A hose and a lead, taped to a steel band, coil up in a tray that turns with a robot's tool. The coil needs a fixed middle and a cover. Heights count from the tray's floor.

- Wrist above: a rim 164 mm across, its end face 46 up, with three M4 threads round it at 120°, 5.5 mm above that face. The first is on the robot's right, seen from behind.
- Tool flange: 125 across, turning in the middle, up to 40.
- Tray: 332 inside, wall 36 high, turning 360° either way.
- Band: on edge, from 0.5 to 14.5 up; innermost radius 66. Its inner eye, 7.4 mm wide, hooks on at radius 70, toward the rear.
- The 8 mm hose comes down from above beside the first layer.
- The coil must not climb out. Loads are light.
- 5 to 40 °C, dusty; 300 a year.

Drum, lid, hook and three legs would be many pieces if made singly, so I mould them as one in PA6, which is tough and slides well. At 300 a year the tool must be cheap: everything draws straight along the axis, with no slides, and the three screw holes are drilled afterwards.

The drum is 131.4 mm outside with a 2.4 mm wall, which leaves 0.8 mm round the turning flange. The lid lies 16.5 mm up, 2 mm over the band, so layers can slide but not climb. It is 329 mm across, 1.5 mm clear of the tray, and an upturned rim of 8 mm stiffens its edge. PA6 takes up moisture from ordinary air and grows by about 0.7%, which is 1.2 mm at the lid's edge and would leave only 0.3 mm of that gap. So the mould must be cut for parts that have the drawn sizes after conditioning, not dry from the tool.

A 7.1 mm pin hangs from the lid for the band's eye, with a notch in the drum behind it. A curved slot, 11 mm wide, lets the hose down. Three tabs lap 11 mm over the wrist's rim. Two ribs on each bear on the rim's end face and set the height.

The part in CadQuery (millimetres):

```python
"""Coil hub."""

import math
import cadquery as cq

M4_CLEARANCE = 4.5
J4_OUT = 27
BARREL_END = -132
J4_SEAT = -105
RIM_D = 164
ADAPTER_T = 10
FLANGE_T = 36
TRAY_D = 336
TRAY_T = 2
HOSE_D = 8
BAND_T = 0.4
BAND_PIN = 7.1
COIL_R = 66
COIL_START = 180
DRUM_WALL, LID_Z, LID_T, LID_RIM, LID_GAP, LID_SLOT = 2.4, 16.5, 3, 8, 1.5, (120, 166)
HUB_TABS, TAB_W, TAB_T, TAB_LAP, TAB_RIB = (0, 120, 240), 20, 3, 11, (2.4, 7)  # the tabs' angles count from -Y, the robot's right


def polar(r, angle, x=0, y=0):
    return x + r * math.cos(math.radians(angle)), y + r * math.sin(math.radians(angle))


def slab(w, h, r, at, height, draft):
    """A drafted block with rounded corners, standing on its place."""
    outline = cq.Sketch().rect(w, h).vertices().fillet(r)
    return cq.Workplane("XY", origin=at).placeSketch(outline).extrude(height, taper=draft)


def arc_slot(r, first, last, width, z, height):
    inner, outer, middle = r - width / 2, r + width / 2, (first + last) / 2
    return (
        cq.Workplane("XY", origin=(0, 0, z))
        .moveTo(*polar(inner, first))
        .threePointArc(polar(inner, middle), polar(inner, last))
        .threePointArc(polar(width / 2, last + 90, *polar(r, last)), polar(outer, last))
        .threePointArc(polar(outer, middle), polar(outer, first))
        .threePointArc(polar(width / 2, first - 90, *polar(r, first)), polar(inner, first))
        .close()
        .extrude(height)
    )


BAND_EYE = (BAND_PIN + BAND_T + 0.3) / 2
HUB_PIN = polar(COIL_R + BAND_EYE, COIL_START)
HUB_SEAT = BARREL_END - J4_SEAT + ADAPTER_T + J4_OUT + FLANGE_T


def hub_tab(tab_y, top):
    """The tab at -Y, with its ribs and its screw hole."""
    tab_l = HUB_SEAT - top
    tab = slab(TAB_W + 1, TAB_T + 1, 1.2, (0, tab_y, top), tab_l, 1)
    lap = (
        cq.Workplane("XZ", origin=(0, tab_y, HUB_SEAT + TAB_LAP / 2))
        .rect(TAB_W - 1, TAB_LAP)
        .circle(M4_CLEARANCE / 2)
        .extrude(TAB_T / 2, both=True)
    )
    tab = tab.union(lap)
    for k in (-1, 1):
        tab = tab.union(slab(*TAB_RIB, 0.8, (k * TAB_W / 3, tab_y + TAB_RIB[1] / 2, top), tab_l, 0.6))
    return tab


def coil_hub_body():
    """Drum and lid stand still with the wrist: three tabs lap over its rim, and their ribs bear on its end."""
    drum, lid, top, taper = 2 * COIL_R - 0.6, TRAY_D - 2 * (TRAY_T + LID_GAP), LID_Z + LID_T, 0.5
    bore, rim = drum - 2 * DRUM_WALL, lid - 2 * DRUM_WALL
    profile = [
        (bore + taper, 1), (drum - taper, 1), (drum, LID_Z), (lid, LID_Z), (lid - taper, LID_Z + LID_RIM),
        (rim + taper, LID_Z + LID_RIM), (rim, top), (bore, top), (bore, LID_Z),
    ]
    hub = (
        cq.Workplane("XZ")
        .polyline([(d / 2, z) for d, z in profile])
        .close()
        .revolve(360, (0, 0, 0), (0, 1, 0))
    )
    hub = hub.edges().filter(lambda e: e.geomType() == "CIRCLE" and abs(e.radius() - rim / 2) < 0.01).fillet(1)

    # room for the band's eye
    hub = hub.cut(slab(2 * BAND_PIN, 2 * BAND_PIN, 1, (*polar(COIL_R, COIL_START), 0), LID_Z, 1))
    hub = hub.union(cq.Workplane("YX", origin=(*HUB_PIN, LID_Z)).circle(BAND_PIN / 2).extrude(LID_Z - 1, taper=0.6))
    hub = hub.cut(cq.Workplane("YX", origin=(*HUB_PIN, top)).circle(BAND_PIN / 4).extrude(top - 4, taper=0.6))
    hub = hub.cut(arc_slot(COIL_R + HOSE_D / 2 + 0.5, *LID_SLOT, HOSE_D + 3, LID_Z, LID_T))

    tab = hub_tab(-(RIM_D + TAB_T) / 2, top)
    for angle in HUB_TABS:
        hub = hub.union(tab.rotate((0, 0, 0), (0, 0, 1), angle))
    return hub


result = coil_hub_body()
```
